Round a ring-shaped sputter target that carries 1 kW of RF power, we need an earthed wall that also spaces the shields below and above it, 52 mm apart. From the lower shield's face, the target's copper ring is 190 mm in diameter and lies between 6 and 46 mm; two ceramic rings of 205.7 mm, one at each end, centre it in this part; a live copper socket, 22 mm in diameter with its axis at 26 mm, sticks out sideways to a radius of 117 mm and is already in place when this part is lowered on. Four M5 screws, evenly spaced on a 222 mm circle with the socket midway between two of them, clamp the stack, which sits in high vacuum inside a 259 mm tube; live metal needs at least 5 mm of clearance from this wall, and we build 10 a year.

Clearance to live copper fixes most of this ring. It is turned from 304 hollow bar, which suits high vacuum, then slotted, drilled and cleaned.

The bore is 206 mm. It takes the 205.7 mm ceramic rings with 0.15 mm all round, so they centre the target, and it stands 8 mm off the copper. The outside is 236 mm. That 15 mm wall holds the 5.5 mm screw holes with more than 4 mm of metal on either side, and leaves 11.5 mm to the tube.

The live socket passes through the wall, so one side has a 34 mm wide slot, open at the foot. The ring can then be lowered over a socket that is already brazed to the target. The slot's round top is centred on the socket's axis at 26 mm, which keeps 6 mm all round it. Above the slot 9 mm of metal remains, so the ring stays closed.

The part in build123d (millimetres):

```python
"""Outer shield. Its slot goes down over the live socket."""

from itertools import count
from math import cos, radians, sin
from build123d import *

CLEAR = {3: 3.4, 4: 4.5, 5: 5.5, 6: 6.6, 8: 9, 10: 11, 12: 13.5}
TARGET_H = 40
TARGET_GAP = 6
SHIELD_D = 236
SHIELD_BORE = 206
SHIELD_CIRCLE = 222
STEM_SOCKET_D = 22
SHIELD_SLOT = (STEM_SOCKET_D + 2 * TARGET_GAP, STEM_SOCKET_D + TARGET_H + 4 * TARGET_GAP)  # centred on the outer shield's foot
ADD, CUT = Mode.ADD, Mode.SUBTRACT
MIDDLE = [(0, 0)]
WAY = {"X": (1, 0, 0), "Y": (0, 1, 0), "Z": (0, 0, 1)}


def plane(axis, level):
    return {"X": Plane.YZ.offset(level), "Y": Plane.XZ.offset(-level), "Z": Plane.XY.offset(level)}[axis]


def polar(r, angle, centre=(0, 0)):
    return centre[0] + r * cos(radians(angle)), centre[1] + r * sin(radians(angle))


def circle(d, count, centre=(0, 0), start=None):
    """A bolt circle, straddling the axes unless a start angle is given."""
    return [polar(d / 2, (180 / count if start is None else start) + 360 * k / count, centre) for k in range(count)]


def boss(d, start, end, at=MIDDLE, axis="Z", mode=ADD):
    with BuildSketch(plane(axis, start)) as sketch:
        with Locations(*at):
            Circle(d / 2)
    extrude(sketch.sketch, end - start, dir=WAY[axis], mode=mode)


def bore(d, start, end, at=MIDDLE, axis="Z"):
    boss(d, start, end, at, axis, CUT)


def pad(w, h, start, end, at=MIDDLE, axis="Z", r=0, mode=ADD):
    with BuildSketch(plane(axis, start)) as sketch:
        with Locations(*at):
            if 2 * r == min(w, h):
                SlotOverall(max(w, h), min(w, h), rotation=0 if w > h else 90)
            elif r:
                RectangleRounded(w, h, r)
            else:
                Rectangle(w, h)
    extrude(sketch.sketch, end - start, dir=WAY[axis], mode=mode)


def pocket(w, h, start, end, at=MIDDLE, axis="Z", r=0):
    pad(w, h, start, end, at, axis, r, CUT)


def shield_screws():
    """At 45 degrees to the axes, clear of the slot on +x."""
    return circle(SHIELD_CIRCLE, 4)


def shield(inside, length):
    boss(SHIELD_D, 0, length)
    bore(inside, 0, length)
    bore(CLEAR[5], 0, length, shield_screws())


with BuildPart() as part:
    shield(SHIELD_BORE, TARGET_H + 2 * TARGET_GAP)
    pocket(*SHIELD_SLOT, 0, SHIELD_D, axis="X", r=SHIELD_SLOT[0] / 2)

result = part.part
```
